Please design the core of a decoy buck's head, worn under a 0.8 mm skin. It is life-size: 290 mm from nape to the flat muzzle end, about 140 mm wide, on a round 238 mm neck. Origin midway between the ears; x forward, y left, z up.

- Neck cut: centre (−18, −46, −201), axis (0.07, 0.16, 0.98), 10° off vertical. It takes a plate 176 mm across and 6 mm thick, top face 14.5 mm in, with a flat 82 mm from centre facing 40.5° left of the nose.
- Antler block: x 9 to 53, floor at z 5, 84 mm wide there, sides 58° off vertical.
- Eyes, 25 mm: (69, ±68, 9), facing (0.42, ±0.90, 0.10), 12 mm deep.
- Ears, 46 mm: bottoms at (−6, ±54, −23), along (−0.33, ±0.79, 0.50).
- Nose peg, 12 × 14 mm: (212, −1, −88).

A small servo turns it, so keep it light. 100 a year.

Poured rigid foam takes the sculpted outside straight from a mould and can be bored and glued. The mould parts into two cheeks, with loose cores at neck and crown.

The neck core saves weight. Above the plate it tapers from 152 to 76 mm over about 128 mm, which removes 1.36 litres, or 0.2 kg at 150 kg/m³. It leaves a 12 mm shoulder round the plate, narrowing to 6 mm at the flat. The plate's seat flares by 18° toward the cut. The neck axis leans 10°, so the core can still be drawn straight down.

The crown saddle is open at the top and follows the block with 0.25 mm for glue at its front and rear faces. Eye, ear and nose sockets point in five directions, so I bore them after moulding: 25.4, 46.5 and 12.5 mm.

The model, in build123d:

```python
"""Head form."""

import math
from collections import defaultdict
from functools import cache
from build123d import *

LEAN = 10  # the head's axis leans forward by this
NECK_AT = (379, 0, 994)
SKULL_AT = (429, 0, 1200)  # midway between the ears
SKULL_TURN = -68  # the head is sculpted upright and looking to its right
HEAD_RANGE = (-35, 90)
HEAD_MID = sum(HEAD_RANGE) / 2  # where the head looks with its servo centred
NECK = Location(NECK_AT, (0, LEAN, 0))  # z along the axis, out of the body's cut face
POLL = NECK * Rot(0, 0, SKULL_TURN)  # the head's frame: x toward the nose
SKULL = POLL.inverse() * Location(SKULL_AT, (0, 0, SKULL_TURN))  # upright, in the head's frame
HIDE = 0.8  # shaved and dried
SEAM = 0.08  # the sewn edges of a hide butt; the hair covers them
NECK_R = 119
UPPER_NECK = [(-124, -24, 122, -18, 123, 0.5, 2, 2), (-NECK_R, 2, NECK_R, 2, NECK_R, 0.5, 2, 2), (-113, 30, 116, 17, 114, 0.5, 2, 2)]
HEAD = [
    (-80, -30, 85, -134, 73, 0.50, 2.0, 2.0),
    (-66, 0, 87, -128, 69, 0.48, 2.1, 2.0),
    (-48, 27, 90, -124, 67, 0.44, 2.2, 2.0),
    (-23, 49, 93, -121, 67, 0.40, 2.4, 1.9),
    (5, 61, 97, -119, 67, 0.35, 2.5, 1.9),
    (31, 63, 102, -117, 66, 0.32, 2.6, 1.9),
    (53, 57, 107, -116, 63, 0.30, 2.5, 1.8),
    (72, 47, 113, -115, 58, 0.30, 2.5, 1.8),
    (88, 36, 120, -114, 52, 0.32, 2.5, 1.9),
    (104, 24, 128, -113, 47, 0.37, 2.4, 2.0),
    (120, 11, 137, -112, 43, 0.44, 2.3, 2.1),
    (136, -1, 147, -111, 41, 0.50, 2.3, 2.2),
    (152, -12, 157, -110, 38, 0.55, 2.3, 2.3),
    (168, -23, 168, -110, 36, 0.56, 2.3, 2.3),
    (184, -33, 179, -112, 34, 0.56, 2.3, 2.3),
    (198, -42, 190, -114, 32, 0.52, 2.3, 2.3),
    (210, -49, 200, -113, 30, 0.46, 2.4, 2.2),
    (220, -54, 209, -105, 28, 0.42, 2.6, 2.0),
    (229, -60, 221, -93, 22, 0.42, 2.6, 2.0),
]
FACE_RELIEF = {
    "brow": ((66, 50, 28), (24, 18, 10), 15, 5),
    "orbit": ((54, 63, 8), (22, 20, 20), 15, 7),
    "tear duct": ((106, 42, -8), (16, 14, 8), 35, -3),
    "cheek": ((48, 62, -62), (42, 25, 40), 0, 6),
    "behind the jaw": ((-10, 72, -72), (16, 35, 40), -20, -4),
    "under the jaw": ((70, 42, -128), (45, 35, 12), 0, -5),
    "side of muzzle": ((138, 36, -36), (32, 16, 18), 30, -3),
    "upper lip": ((186, 33, -78), (28, 14, 12), 8, 3),
    "mouth": ((176, 22, -95), (46, 34, 4), 7, -6),
    "ear butt": ((-10, 68, -24), (30, 22, 26), 0, 7),
    "nape": ((-40, 68, -56), (42, 44, 42), 0, 16),
    "pedicle": ((36, 64, 38), (20, 18, 18), 0, 10),
}
EAR_AT, EAR_WAY, EAR_BACK = (-6, 54, -23), (-0.33, 0.79, 0.50), (-0.9, -0.35, 0)  # the left one, in the skull's frame
EYE_AT, EYE_WAY, EYE_SLANT = (69, 68, 9), (0.42, 0.90, 0.10), 0.2
GLUE = 0.25
CUT_Z, PLATE_Z = 5, 13.5  # the running gap between the cut faces, and where the head plate lies, both from the body's cut face
NOSE_CUT, NOSE_PEG_D, NOSE_PEG_L, NOSE_PEG_Z = 222, 12, 14, -74  # the cut in the head's frame
EYE_SOCKET_D = 25.4
EYE_DEPTH = 12
EAR_SOCKET_D = 46.5
DRILL_POINT, HOLE_REACH = 118, 40
PLATE_T, HEAD_PLATE_D, HEAD_PLATE_FLAT, SEAT_LEAN = 6, 176, 82, 18  # the flat clocks the plate in the foam
CORE_D, CORE_TOP_D, CORE_TOP_AT = 152, 76, (-6, -13, -62)
BLOCK_X = (9, 53)
BLOCK_Z = 5
BLOCK_HALF = 42
BLOCK_FLARE = 58


def mix(points, weights=None):
    """The weighted mean of some points."""
    weights = weights or [1] * len(points)
    total = sum(weights)
    return tuple(sum(w * v for w, v in zip(weights, column)) / total for column in zip(*points))


def oval(a, b, half, count, widest=0.5, full=(2, 2), across=(0, 1, 0), flute=0):
    """A section from a to b, half to each side. full: 2 an ellipse, 3 fuller; flute: every other point lies deeper by this share."""
    a, b, across = Vector(a), Vector(b), Vector(across)
    middle, ring = a + (b - a) * widest, []
    for k in range(count):
        turn = 2 * math.pi * (k + 0.5) / count
        c, s = math.cos(turn), math.sin(turn)
        end, n = (a, full[0]) if c > 0 else (b, full[1])
        r = (abs(c) ** n + abs(s) ** n) ** (-1 / n) * (1 - flute * (k % 2))
        ring.append(tuple(middle + (end - middle) * (r * abs(c)) + across * (half * r * s)))
    return ring


def facing(ring):
    """Square to a ring, by the right hand."""
    return sum((Vector(p).cross(Vector(q)) for p, q in zip(ring, ring[1:] + ring[:1])), Vector())


class Loft:
    """A smooth closed body through rings of points, from which limbs may branch with a blend."""

    def __init__(self, rings):
        self.points, self.cells, self.ends, self.seams = [], [], set(), set()
        self.grid = [self.add(ring) for ring in rings]
        self.span(self.grid)
        self.shut(self.grid[0][::-1], self.grid[1])
        self.shut(self.grid[-1], self.grid[-2])

    def add(self, ring):
        self.points += ring
        return list(range(len(self.points) - len(ring), len(self.points)))

    def span(self, rings):
        self.cells += [(a[k - 1], a[k], b[k], b[k - 1]) for a, b in zip(rings, rings[1:]) for k in range(len(a))]

    def shut(self, ring, behind):
        """Closes an end with a low dome."""
        first = (len(ring) - 1) // 8
        ring, wide = ring[first:] + ring[:first], 2 * first + 1
        long = len(ring) // 2 - wide
        near, far = ring[:long + 1], ring[long + wide:2 * long + wide + 1][::-1]
        rows = [near, *([ring[-i], *self.add([(0, 0, 0)] * (long - 1)), ring[long + i]] for i in range(1, wide)), far]
        area = facing([self.points[k] for k in ring])
        onward = Vector(mix([self.points[k] for k in ring])) - Vector(mix([self.points[k] for k in behind]))
        rise = area.normalized() * math.copysign(0.16 * math.sqrt(area.length), area.dot(onward))
        for i in range(1, wide):
            for j in range(1, long):
                u, v = i / wide, j / long
                rim = [self.points[k] for k in (near[j], far[j], rows[i][0], rows[i][-1], near[0], near[-1], far[0], far[-1])]
                flat = mix(rim, (1 - u, u, 1 - v, v, -(1 - u) * (1 - v), -(1 - u) * v, -u * (1 - v), -u * v))
                self.points[rows[i][j]] = tuple(Vector(flat) + rise * math.sqrt(16 * u * (1 - u) * v * (1 - v)))
        self.cells += [(a[k], a[k + 1], b[k + 1], b[k]) for a, b in zip(rows, rows[1:]) for k in range(long)]
        self.ends.update(*rows)

    def branch(self, rows, columns, rings, blend):
        """Opens the wall between two rows and two columns, and grows a limb from there through its rings; returns them, from the rim on."""
        (i0, i1), (j0, j1) = rows, columns
        at = lambda i, j: self.grid[i][j % len(self.grid[i])]
        window = {at(i, j) for i in range(i0, i1 + 1) for j in range(j0, j1 + 1)}
        self.cells = [cell for cell in self.cells if not window.issuperset(cell)]
        rim = ([at(i0, j) for j in range(j0, j1)] + [at(i, j1) for i in range(i0, i1)]
               + [at(i1, j) for j in range(j1, j0, -1)] + [at(i, j0) for i in range(i1, i0, -1)])
        edge = [self.points[k] for k in rim]
        if facing(edge).dot(facing(rings[0])) < 0:
            rings = [ring[::-1] for ring in rings]
        turn = min(range(len(rim)), key=lambda t: sum(math.dist(p, q) ** 2 for p, q in zip(edge, rings[0][t:] + rings[0][:t])))
        rings = [ring[turn:] + ring[:turn] for ring in rings]
        neck = [self.add([mix(pair, (blend - k, k + 1)) for pair in zip(edge, rings[0])]) for k in range(blend)]
        limb = [self.add(ring) for ring in rings]
        self.span([rim, *neck, *limb])
        self.shut(limb[-1], limb[-2])
        self.fair(rim + sum(neck, []))
        return [rim, *neck, *limb]

    def slit(self, line):
        """The skin is laid open along these points, and sewn there."""
        self.seams.update(frozenset(pair) for pair in zip(line, line[1:]))

    def fair(self, free, times=40):
        """Evens out the curvature at these points."""
        near = defaultdict(list)
        for cell in self.cells:
            for k in range(4):
                near[cell[k - 1]].append(cell[k])
        zone = {n for k in free for n in (k, *near[k])}
        for _ in range(times):
            bow = {k: [u - v for u, v in zip(mix([self.points[n] for n in near[k]]), self.points[k])] for k in zone}
            for k in free:
                self.points[k] = tuple(p + 0.3 * (u - v) for p, u, v in zip(self.points[k], bow[k], mix([bow[n] for n in near[k]])))

    def normals(self):
        out, room = defaultdict(Vector), 0
        for cell in self.cells:
            a, b, c, d = (Vector(self.points[k]) for k in cell)
            across = (c - a).cross(d - b)
            room += across.dot(a)
            for k in cell:
                out[k] += across.normalized()
        return {k: n.normalized() * math.copysign(1, room) for k, n in out.items()}

    def swell(self, relief, both_sides=True):
        """Raises muscles and sinks hollows: each fades out over its half sizes."""
        for k, normal in self.normals().items():
            x, y, z = self.points[k]
            rise = 0
            for middle, sizes, slant, height in relief.values():
                dx, dy, dz = x - middle[0], (abs(y) if both_sides else y) - middle[1], z - middle[2]
                c, s = math.cos(math.radians(slant)), math.sin(math.radians(slant))
                rise += height * math.exp(-sum((d / size) ** 2 for d, size in zip((c * dx - s * dz, dy, s * dx + c * dz), sizes)))
            self.points[k] = tuple(Vector(x, y, z) + normal * rise)

    def patches(self, under=0, seams=(), at_ends=0):
        """The 4 x 4 poles of each cell's face, on the surface or that far under it, and deeper at its ends; they stand back from the seams."""
        aim = {k: tuple(Vector(self.points[k]) - n * (under + at_ends * (k in self.ends))) for k, n in self.normals().items()}
        meets = defaultdict(list)
        for cell in self.cells:
            for k in range(4):
                meets[cell[k]].append(cell[k:] + cell[:k])
        poles = aim
        for _ in range(3):
            inner = {c[:2]: mix([poles[n] for n in c], (len(cells), 2, 1, 2)) for cells in meets.values() for c in cells}
            corner = {k: mix([inner[c[:2]] for c in cells]) for k, cells in meets.items()}
            poles = {k: aim[k] if k in self.ends else mix((poles[k], aim[k], corner[k]), (1, 1, -1)) for k in aim}
        back = lambda pole, toward: tuple(Vector(pole) + (Vector(toward) - Vector(pole)).normalized() * SEAM / 2)

        def quarter(c):
            """At the cell's first point: the corner's pole, those of its two sides, and the inner one."""
            k, fan = c[0], [c]
            for one in fan:
                fan += [o for o in meets[k] if o not in fan and any({k, n} not in seams for n in {one[1], one[3]} & {o[1], o[3]})]
            tip = corner[k] if len(fan) == len(meets[k]) else back(corner[k], mix([inner[o[:2]] for o in fan]))
            beside = {o[3]: o[:2] for o in meets[k]}
            sides = [mix((inner[k, n], inner[beside[n]])) for n in (c[1], c[3])]
            return tip, *[back(pole, inner[c[:2]]) if {k, n} in seams else pole for pole, n in zip(sides, (c[1], c[3]))], inner[c[:2]]

        quarters = [[quarter(cell[k:] + cell[:k]) for k in range(4)] for cell in self.cells]
        return [[[a[0], a[1], b[2], b[0]], [a[2], a[3], b[3], b[1]], [d[1], d[3], c[3], c[2]], [d[0], d[2], c[1], c[0]]] for a, b, c, d in quarters]

    @cache
    def solid(self, under=0, at_ends=0):
        return Solid(Shell([Face.make_bezier_surface(poles) for poles in self.patches(under, at_ends=at_ends)]))

    def skin(self, under=0, thickness=HIDE):
        """A shell that far under the surface, open along its seams."""
        outer, inner = self.patches(under, self.seams), self.patches(under + thickness, self.seams)
        sides = lambda poles: ([row[0] for row in poles], poles[0], [row[3] for row in poles], poles[3])
        rims = [[sides(out)[k], sides(inside)[k]] for cell, out, inside in zip(self.cells, outer, inner) for k in range(4) if {cell[k - 1], cell[k]} in self.seams]
        return Solid(Shell([Face.make_bezier_surface(poles) for poles in outer + inner + rims]))


def trunk_rings(rows, count):
    return [oval((r[0], 0, r[1]), (r[2], 0, r[3]), r[4], count, r[5], r[6:8]) for r in rows]


@cache
def head_loft():
    """In the skull's frame; the neck bends from its round foot on the joint up to the skull. Its skin opens up the nape."""
    count, steps = 36, 5
    foot = [[tuple((SKULL.inverse() * Pos(p)).position) for p in ring] for ring in trunk_rings(UPPER_NECK, count)]
    skull = trunk_rings(HEAD, count)
    neck = [[mix(pair, (steps - k, k)) for pair in zip(foot[-1], skull[0])] for k in range(1, steps)]
    head = Loft(foot + neck + skull)
    head.fair(sum(head.grid[len(foot):len(foot) + steps], []), times=6)
    head.swell(FACE_RELIEF)
    head.slit([ring[0] for ring in head.grid[:len(foot) + steps + 3]])
    return head


def sided(point, side):
    return Vector(point[0], side * point[1], point[2])


def ear_seat(side):
    """In the skull's frame: z runs up the ear from the bottom of its socket, x toward its back."""
    way, back = sided(EAR_WAY, side).normalized(), sided(EAR_BACK, side)
    return Plane(sided(EAR_AT, side), z_dir=way, x_dir=back - way * back.dot(way))


def eye_seat(side):
    """In the skull's frame: z looks out of the eye, x toward the tear duct."""
    way, duct = sided(EYE_WAY, side).normalized(), Vector(1, 0, -EYE_SLANT)
    return Plane(sided(EYE_AT, side), z_dir=way, x_dir=duct - way * duct.dot(way))


def point_depth(d):
    return d / 2 / math.tan(math.radians(DRILL_POINT / 2))


def bore(place, d, reach=HOLE_REACH):
    """A drilled hole that runs out along the plane's z; its full diameter ends at the origin."""
    with BuildPart() as hole:
        with BuildSketch(Plane.XZ):
            Polygon((0, -point_depth(d)), (d / 2, 0), (d / 2, reach), (0, reach), align=None)
        revolve(axis=Axis.Z)
    return place.location * hole.part


def keyed_circle(d, flat, play=0):
    """A circle with one flat toward x, grown all round by play."""
    with BuildSketch() as outline:
        Circle(d / 2 + play)
        split(bisect_by=Plane.YZ.offset(flat + play), keep=Keep.BOTTOM)
    return outline.sketch


NECK_CUT = Plane(SKULL.inverse() * Pos(0, 0, CUT_Z) * Rot(0, 0, -HEAD_MID - SKULL_TURN))  # in the skull's frame, like what follows; x toward the plate's flat
MUZZLE = Plane(SKULL.inverse() * Plane.YZ.offset(NOSE_CUT).location)
NOSE_SEAT = Plane(Vector(0, 0, NOSE_PEG_Z).project_to_plane(MUZZLE), z_dir=MUZZLE.z_dir).offset(-NOSE_PEG_L)


def form_holes():
    return [*((eye_seat(side).offset(-EYE_DEPTH), EYE_SOCKET_D) for side in (1, -1)), *((ear_seat(side), EAR_SOCKET_D) for side in (1, -1)), (NOSE_SEAT, NOSE_PEG_D + 0.5)]


def block_room(play=0):
    """The saddle in the crown that takes the antler block."""
    rise = 100
    flare = BLOCK_HALF + rise * math.tan(math.radians(BLOCK_FLARE))
    with BuildPart() as room:
        with BuildSketch(Plane.YZ.offset(BLOCK_X[0] - play)):
            Polygon((-BLOCK_HALF, BLOCK_Z), (BLOCK_HALF, BLOCK_Z), (flare, BLOCK_Z + rise), (-flare, BLOCK_Z + rise), align=None)
        extrude(amount=BLOCK_X[1] - BLOCK_X[0] + 2 * play)
    return room.part


def neck_core():
    """The seat of the head plate and the hollow over it; its walls lean enough to draw straight down."""
    depth = PLATE_Z + PLATE_T - CUT_Z
    with BuildPart() as core:
        for rise, play in ((0, GLUE + depth * math.tan(math.radians(SEAT_LEAN))), (depth, GLUE)):
            with BuildSketch(NECK_CUT.offset(rise)):
                add(keyed_circle(HEAD_PLATE_D, HEAD_PLATE_FLAT, play))
        loft()
        with BuildSketch(NECK_CUT.offset(depth)):
            Circle(CORE_D / 2)
        with BuildSketch(Plane(CORE_TOP_AT, x_dir=NECK_CUT.x_dir, z_dir=NECK_CUT.z_dir)):
            Circle(CORE_TOP_D / 2)
        loft()
    return core.part


@cache
def head_outside():
    with BuildPart() as head:
        add(head_loft().solid(HIDE))
        split(bisect_by=NECK_CUT)
        split(bisect_by=MUZZLE, keep=Keep.BOTTOM)
    return head.part


with BuildPart() as form:
    add(head_outside())
    add([neck_core(), block_room(GLUE), *[bore(*hole) for hole in form_holes()]], mode=Mode.SUBTRACT)

result = form.part
```
